The carriage ties a tool plate to a ball block and to both ends of a drive belt. Datum: centre of the block's top face; y is the travel.

- Block: 34 mm wide, steel body 39.2 mm long, four M4 threads on 26 x 26 mm.
- Two belt clamps, one per end: top face at z 2.7, 33.7 mm wide, M4 threads at x ±11.5, y ±41.5. A tongue 19.4 mm wide runs inward. Each must be pushed 2 mm inward or 1.5 mm outward, then locked with 3.4 kN per screw.
- The belt, 16 mm wide, lies on the clamps, 1.5 mm thick above them. It pulls with 760 N and needs a 0.3 mm squeeze.
- Tool plate on top (10 kg): four M4 on 26 x 60 mm, two 4 mm dowels 60 mm apart in y.
- Grease nipple: left side, y -24.6, z -3.2; 6 mm nozzle.
- End stops need a length of 100 mm.
- Fixed walls reach z -6.8. Width limit 45 mm.
- Indoors; 600 a year.

Nearly every face locates something, so the part is milled from 6061-T6 flat bar in two set-ups, on a five-axis mill that also reaches the threads in the end faces. It is 44 mm wide and 18 mm high.

A 34.2 mm channel pilots the block and guides the clamps. Two pads, 40 mm long, rest on the block's steel body. Round them the underside is cut 2.7 mm higher to seat the clamps, with a way between the pads for the tongues. The belt's groove is 1.5 mm deeper again. Its last stretch at each end stands 0.3 mm lower over 15.5 mm and forms the jaw that squeezes the belt.

The clamp screws sit in slotted pockets that allow the 2 mm and 1.5 mm of travel. M3 threads in the end faces take set screws that push them inward.

The tool's threads are blind, 6.5 mm deep, and its dowel holes 5.5 mm, so nothing reaches clamp or belt. The skirts end 1 mm above the fixed walls, and a 9 mm notch in the left one admits the nozzle.

CAD program (CadQuery, mm):

```python
"""Carriage. The origin is the middle of the face that lies on the ball block."""

import cadquery as cq

EDGE = 0.5  # chamfer on outside edges
LEAD = 0.3  # lead-in at small holes
M3 = 3
M4, M4_PITCH, M4_CLEAR, M4_CLOSE = 4, 0.7, 4.5, 4.3
M4_CORE = M4 - M4_PITCH
WASHER_D, WASHER = 8, 0.5  # ISO 7092, captive on the clamp screws
RAIL_HEIGHT = 16.2
RAIL_TOP_Z = 41.5
RAIL_SEAT_Z = RAIL_TOP_Z - RAIL_HEIGHT
BLOCK_WIDTH = 34
BLOCK_HEIGHT = 24  # from the rail's seat
BLOCK_TOP_Z = RAIL_SEAT_Z + BLOCK_HEIGHT
BLOCK_HOLES = 26
NIPPLE_Y, NIPPLE_Z = -24.6, 20.8  # from the block's middle and from the rail's seat
CARRIAGE_LENGTH = 100
CARRIAGE_WIDTH = 44
CARRIAGE_HEIGHT = 18
CARRIAGE_TOP_Z = 61.5
CARRIAGE_PLATE = CARRIAGE_TOP_Z - BLOCK_TOP_Z
CARRIAGE_SKIRT = CARRIAGE_HEIGHT - CARRIAGE_PLATE
CHANNEL = BLOCK_WIDTH + 0.2  # pilots the block and guides the clamps
PAD_LENGTH, PAD_CORNER = 40, 3.5  # two pads lie on the block's steel body
NOTCH = 9  # in the left skirt, for the nipple's socket wrench and the grease gun
SINK_D, SINK = 8, 4.2  # counterbores of the M4 cap screws
LOAD_HOLES_X, LOAD_HOLES_Y = 26, 60
LOAD_THREAD, LOAD_DRILL = 6.5, 8  # blind, so that no screw meets block or clamp
LOAD_DOWEL = 4  # H7, for dowels to ISO 2338
LOAD_DOWEL_DEPTH = 5.5  # blind, so that no dowel meets the belt
CLAMP_SCREWS_X = 23
CLAMP_SCREW_Y = 41.5
POCKET_WIDTH, POCKET_DEPTH = WASHER_D + 0.3, SINK + WASHER
POCKET_IN, POCKET_OUT = 37.5, 43  # centres of the slotted pockets' ends
SLIDE_IN = 39.5  # the slots under them end sooner, and stop each clamp 1.7 short of the ball block
TENSION_Z = 54.3 - BLOCK_TOP_Z
TENSION_MOUTH = 3.8  # their countersinks
REAM_STOCK, REAM_RUN_OUT = 0.2, 0.5  # the drilled hole is so much narrower and deeper
BELT_WIDTH = 16
BELT_BACK = 1.5  # from the land between the teeth to the back
CLAMP_Z = 52
CLAMP_SEAT = CLAMP_Z - BLOCK_TOP_Z  # the carriage's face for the plates, above its pads
CLAMP_END = CARRIAGE_LENGTH / 2 - CLAMP_SCREW_Y  # from the screws to each end of the thick part
TONGUE_WIDTH = 19.4
TONGUE_WAY, BELT_WAY = TONGUE_WIDTH + 0.3, BELT_WIDTH + 0.6  # the carriage's grooves
ROOF_Z = CLAMP_SEAT + BELT_BACK  # of the belt's groove, which keeps the belt in the tongue's teeth
SQUEEZE = 0.3  # the jaw stands so far out of the roof
JAW_MOUTH, JAW_RAMP = 1.5, 3  # its ramps, at the carriage's end and toward the tongue
JAW_IN, JAW_OUT = CLAMP_SCREW_Y - CLAMP_END, CARRIAGE_LENGTH / 2 - JAW_MOUTH
SIDES = (-1, 1)

half = CARRIAGE_LENGTH / 2
bottom = cq.Workplane("XY", origin=(0, 0, -CARRIAGE_SKIRT))
carriage = (
    bottom.box(CARRIAGE_WIDTH, CARRIAGE_LENGTH, CARRIAGE_HEIGHT, centered=(True, True, False))
    .faces(">Z")
    .edges()
    .chamfer(EDGE)
    .cut(bottom.box(CHANNEL, CARRIAGE_LENGTH, CARRIAGE_SKIRT, centered=(True, True, False), combine=False))
)
carriage = (  # lead-in for the block
    carriage.faces("<Z")
    .edges("|Y")
    .filter(lambda e: abs(e.Center().x) < CHANNEL / 2 + EDGE)
    .chamfer(EDGE)
)

seat = (  # the clamps' seat, round the two pads
    cq.Workplane("XY")
    .rect(CHANNEL, CARRIAGE_LENGTH + 2 * PAD_CORNER)
    .extrude(CLAMP_SEAT)
    .cut(cq.Workplane("XY").rect(CHANNEL, PAD_LENGTH).extrude(CLAMP_SEAT))
    .edges("|Z")
    .filter(lambda e: abs(e.Center().y) < half)
    .fillet(PAD_CORNER)
)
tongue_way = cq.Workplane("XY").rect(TONGUE_WAY, PAD_LENGTH).extrude(CLAMP_SEAT)
carriage = carriage.cut(seat.union(tongue_way))

groove = (  # the belt's groove, with a jaw at each end
    cq.Workplane("YZ")
    .polyline(
        [
            (0, 0),
            (half, 0),
            (half, ROOF_Z),
            (JAW_OUT, ROOF_Z - SQUEEZE),
            (JAW_IN, ROOF_Z - SQUEEZE),
            (JAW_IN - JAW_RAMP, ROOF_Z),
            (0, ROOF_Z),
        ]
    )
    .close()
    .extrude(BELT_WAY / 2, both=True)
)
carriage = carriage.cut(groove).cut(groove.mirror("XZ"))

notch = cq.Workplane("XY").box(CARRIAGE_WIDTH - TONGUE_WAY, NOTCH, NOTCH)
carriage = carriage.cut(notch.translate((-CARRIAGE_WIDTH / 2, NIPPLE_Y, NIPPLE_Z - BLOCK_HEIGHT)))

carriage = (
    carriage.copyWorkplane(cq.Workplane("XY", origin=(0, 0, CARRIAGE_PLATE)))
    .rarray(BLOCK_HOLES, BLOCK_HOLES, 2, 2)
    .cboreHole(M4_CLEAR, SINK_D, SINK)
    .rarray(LOAD_HOLES_X, LOAD_HOLES_Y, 2, 2)
    .hole(M4, LOAD_THREAD)
    .rarray(LOAD_HOLES_X, LOAD_HOLES_Y, 2, 2)
    .hole(M4_CORE, LOAD_DRILL)
    .pushPoints([(0, side * LOAD_HOLES_Y / 2) for side in SIDES])
    .cskHole(LOAD_DOWEL, LOAD_DOWEL + 2 * LEAD, 90, LOAD_DOWEL_DEPTH)
    .pushPoints([(0, side * LOAD_HOLES_Y / 2) for side in SIDES])
    .hole(LOAD_DOWEL - REAM_STOCK, LOAD_DOWEL_DEPTH + REAM_RUN_OUT)
)

for inner, width, depth in ((POCKET_IN, POCKET_WIDTH, POCKET_DEPTH), (SLIDE_IN, M4_CLOSE, CARRIAGE_PLATE)):  # slotted pockets of the clamp screws
    carriage = (
        carriage.rarray(CLAMP_SCREWS_X, inner + POCKET_OUT, 2, 2)
        .slot2D(POCKET_OUT - inner + width, width, 90)
        .cutBlind(-depth)
    )

for end in SIDES:  # M3 for the tension screws, which push the clamp screws inward along their slots
    face = cq.Plane(origin=(0, end * half, TENSION_Z), xDir=(1, 0, 0), normal=(0, end, 0))
    carriage = (
        carriage.copyWorkplane(cq.Workplane(face))
        .pushPoints([(side * CLAMP_SCREWS_X / 2, 0) for side in SIDES])
        .cskHole(M3, TENSION_MOUTH, 90, half - POCKET_OUT)
    )

result = carriage
```
